The nose of a transport robot needs an upright cover that carries its controls. 300 a year. Positions are x across, y rearward from the drive axle and z above the floor.

- Outside faces: nose at y −463, sides at x ±313, ending at y −143.5. The robot spins on the spot, so the corners must stay within a 530 mm radius.
- A top cover is welded on at z 179.5. Ground clearance is at least 20 mm.
- The base plate's tongues, 40 mm wide at x ±60 with their top at z 29, carry the cover.
- On the nose: six 22 mm fittings at x −184, −124 and −88, z 91 and 142; a display at (134, 113), body 122 × 88, screws 104 × 98; a 98 × 30 mm camera at (0, 77), which is fixed to the chassis and stands 4 mm out of the nose; a scanner, whose front must show 96 mm wide above z 143.
- On the right side: a 22 mm socket at y −327, z 133.
- Lamps shine through both corners at z 54 to 69, from x ±213 on the nose round to y −316 on the sides.
- A safety edge has M4 screws at z 37, x ±160 and y −215. Its lead comes through the nose at x −125, z 40, and needs an 8 mm hole.

One strip can form the nose and both sides, which leaves no seam where the controls sit. I use 1.5 mm aluminium 5052: it rolls without cracking, welds to the top cover and keeps the cover light enough to lift off. At 300 a year a mould wouldn't pay.

The strip is about 1.17 m long and runs from z 23 to 179.5. Every opening is laser-cut in the flat, so all positions come from one set-up. The corners are then rolled to 105 mm outside, and their widest point lies about 519 mm from the centre.

Panel fittings get 22.3 mm holes. Display and camera openings are 1 and 3 mm larger than their bodies. The camera bars a straight drop, so the cover is lowered 8 mm ahead of its place and pushed back. Two 42 mm notches in the lower edge then slide over the tongues, so the cover stands on the chassis and its screws only hold it in place. The edge's screws go through 4.5 mm holes from inside.

The blank is too long to tumble, so its edges are broken by hand before bending.

The model, in CadQuery:

```python
"""Front skirt."""

import cadquery as cq

HALF_W, HALF_L, CORNER = 313, 463, 105
SKIN = 1.5  # sheet thickness
SKIRT_Z = 23
NOSE_Z = 181
HUMP_Z = 245
SEAM_Y = 143.5  # front and rear covers end here
NOTCH_X = 48
NOTCH_Z = 143
LENS_X = 207
LENS_Y = 310
LENS_Z = 48
LENS_H = 27
LENS_LAP = 6
BUMPER_SCREW_X, BUMPER_SCREW_Y, BUMPER_SCREW_Z = 160, 215, 37
BUMPER_LEAD = (-125, 40)
BUTTON_HOLE = 22.3  # IEC 60947-5-1
SWITCH_X, UPPER_ROW_Z, LOWER_ROW_Z = -184, 142, 91
BUTTONS = [(x, z) for z in (UPPER_ROW_Z, LOWER_ROW_Z) for x in (-124, -88)]
DISPLAY_X = 134
DISPLAY_Z = 113
DISPLAY_BODY, DISPLAY_SCREWS = (122, 88), (104, 98)
DEPTH_W, DEPTH_H, DEPTH_Z = 98, 30, 77
SOCKET_Y, SOCKET_Z = -327, 133
BASE_Z = 25
BASE_T = 4
BED = BASE_Z + BASE_T
TONGUE_X, TONGUE_W = 60, 40  # the skirts rest on these
CLEAR = {3: 3.4, 4: 4.5, 5: 5.5, 6: 6.6, 8: 9, 10: 11}
SIDES = (-1, 1)

NOSE = cq.Plane((0, -HALF_L, 0), (1, 0, 0), (0, -1, 0))
LEFT = cq.Plane((HALF_W, 0, 0), (0, 1, 0), (1, 0, 0))
RIGHT = cq.Plane((-HALF_W, 0, 0), (0, -1, 0), (-1, 0, 0))
FAR = 600


def holes(plane, points, d, depth=5):
    """Drills to cut from the piece, against the plane's normal."""
    return cq.Workplane(plane).pushPoints(points).circle(d / 2).extrude(-depth)


def window(x, z, w, h, radius):
    """A rounded opening through the nose, centred on (x, z)."""
    return cq.Workplane(NOSE).center(x, z).rect(w, h).extrude(-5).edges("|Y").fillet(radius)


def plan(inset):
    """The body's rounded plan, drawn in by inset, at the height of the skirt."""
    return (
        cq.Workplane("XY", origin=(0, 0, SKIRT_Z))
        .rect(2 * (HALF_W - inset), 2 * (HALF_L - inset))
        .extrude(NOSE_Z - SKIN - SKIRT_Z)
        .edges("|Z")
        .fillet(CORNER - inset)
    )


front_half = cq.Workplane("XY").box(2 * FAR, FAR - SEAM_Y, 2 * FAR).translate((0, -(FAR + SEAM_Y) / 2, 0))
skirt = plan(0).cut(plan(SKIN)).intersect(front_half)

# Light windows, and notches for the base plate's tongues
lens_x, lens_y = LENS_X + LENS_LAP, LENS_Y + LENS_LAP
for side in SIDES:
    skirt = skirt.cut(
        cq.Workplane("XY", origin=(0, 0, LENS_Z + LENS_LAP))
        .center(side * (lens_x + FAR) / 2, -(lens_y + FAR) / 2)
        .rect(FAR - lens_x, FAR - lens_y)
        .extrude(LENS_H - 2 * LENS_LAP)
    )
    skirt = skirt.cut(
        cq.Workplane(NOSE).center(side * TONGUE_X, BED / 2).rect(TONGUE_W + 2, BED).extrude(-5)
    )

# Bumper screws and lead
skirt = (
    skirt.cut(holes(NOSE, [(side * BUMPER_SCREW_X, BUMPER_SCREW_Z) for side in SIDES], CLEAR[4]))
    .cut(holes(LEFT, [(-BUMPER_SCREW_Y, BUMPER_SCREW_Z)], CLEAR[4]))
    .cut(holes(RIGHT, [(BUMPER_SCREW_Y, BUMPER_SCREW_Z)], CLEAR[4]))
    .cut(holes(NOSE, [BUMPER_LEAD], 8))
)

# Top notch, depth camera and display
skirt = (
    skirt.cut(window(0, (NOTCH_Z + HUMP_Z) / 2, 2 * NOTCH_X, HUMP_Z - NOTCH_Z, 2))
    .cut(window(0, DEPTH_Z, DEPTH_W + 3, DEPTH_H + 3, 3))
    .cut(window(DISPLAY_X, DISPLAY_Z, DISPLAY_BODY[0] + 1, DISPLAY_BODY[1] + 1, 1))
)

# Buttons, switches, display screws and socket
display_screws = [
    (DISPLAY_X + i * DISPLAY_SCREWS[0] / 2, DISPLAY_Z + j * DISPLAY_SCREWS[1] / 2) for i in SIDES for j in SIDES
]
skirt = (
    skirt.cut(holes(NOSE, [*BUTTONS, (SWITCH_X, UPPER_ROW_Z), (SWITCH_X, LOWER_ROW_Z)], BUTTON_HOLE))
    .cut(holes(NOSE, display_screws, CLEAR[3]))
    .cut(holes(RIGHT, [(-SOCKET_Y, SOCKET_Z)], BUTTON_HOLE))
)

result = skirt
```
